Design the hub that fixes a bought 100 mm mecanum wheel to its driven shaft in a ball-handling unit. The wheel offers a flat seat at the bottom of a recess 6 mm deep and 37 mm across at its bottom, with four M3 threads on a 26 mm circle. The shaft is 8 mm, with a flat 0.5 mm deep and 10 mm long centred 13 mm from that seat. On the inner wheels the hub also sets the shaft's endwise place: its far end must meet an 11 mm spacer 18 mm from the seat. Torque is 0.7 N m at most, at 600 rpm, and the wheel must come off for service. There are four wheels per unit, so 200 hubs a year.

Everything here is round about one axis, so the hub is turned from 6061-T6 bar. Bore and seat face must run true together; the bore is reamed to 8.02 mm.

The 34 mm flange, 4 mm thick, drops into the recess and takes four M3 cap screws. The boss is 17 mm in diameter, which leaves 1.7 mm beside the 5.5 mm screw heads. Its length from the seat is 17.96 mm, so that it closes up to the spacer.

An M4 set screw bears on the shaft's flat. At 13 mm from the seat it stands 7 mm outside the wheel's face, where a key can reach it. The boss gives it 4.5 mm of thread, over six turns. At 0.7 N m the force at the flat, 3.5 mm from the axis, is about 200 N, which the screw holds easily.

The part in FreeCAD (millimetres):

```python
"""Hub."""

import FreeCAD as App
import Part
from FreeCAD import Vector
from math import cos, radians, sin

X = Vector(1, 0, 0)
Z = Vector(0, 0, 1)
SHEET = 3.04
CLEAR = {3: 3.4, 4: 4.5, 6: 6.6, 8: 9, 10: 11}
LEAD_IN = 0.4  # chamfer at the boss's far end, on its outer edge and at the mouth of the bore
WHEEL_US = (54, 146.5)
WHEEL_SEAT = 16
HUB_D, HUB_FLANGE, HUB_BOSS, HUB_BORE, HUB_PCD, HUB_SET, SHAFT_SPACER = 34, 4, 17, 8.02, 26, 13, 8
CARRIER_U = WHEEL_US[1]
CARRIER_HALF = 47.5
CHEEK_US = (CARRIER_U - CARRIER_HALF - SHEET, CARRIER_U + CARRIER_HALF + SHEET)  # outer faces
HUB_L = CHEEK_US[0] - SHAFT_SPACER - WHEEL_US[0] - WHEEL_SEAT  # hub and spacer locate the shaft, so that it has no groove where it bends


def hole(start, along, d, depth):
    return Part.makeCylinder(d / 2, depth, Vector(*start), along)


def spun(profile):
    """A profile of (radius, z) turned about z."""
    points = [Vector(r, 0, z) for r, z in profile]
    face = Part.Face(Part.makePolygon(points + points[:1]))
    return face.revolve(Vector(0, 0, 0), Z, 360)


def circle_of(pcd, count, start=0):
    return [(pcd / 2 * cos(radians(start + 360 * k / count)), pcd / 2 * sin(radians(start + 360 * k / count))) for k in range(count)]


bore = HUB_BORE / 2
hub = spun([(bore, 0), (HUB_D / 2, 0), (HUB_D / 2, HUB_FLANGE), (HUB_BOSS / 2, HUB_FLANGE), (HUB_BOSS / 2, HUB_L - LEAD_IN), (HUB_BOSS / 2 - LEAD_IN, HUB_L), (bore + LEAD_IN, HUB_L), (bore, HUB_L - LEAD_IN)])
for at in circle_of(HUB_PCD, 4, 45):
    hub = hub.cut(hole((*at, 0), Z, CLEAR[3], HUB_FLANGE))
hub = hub.cut(hole((0, 0, HUB_SET), X, 4, HUB_BOSS))

result = hub
Part.show(result)
```
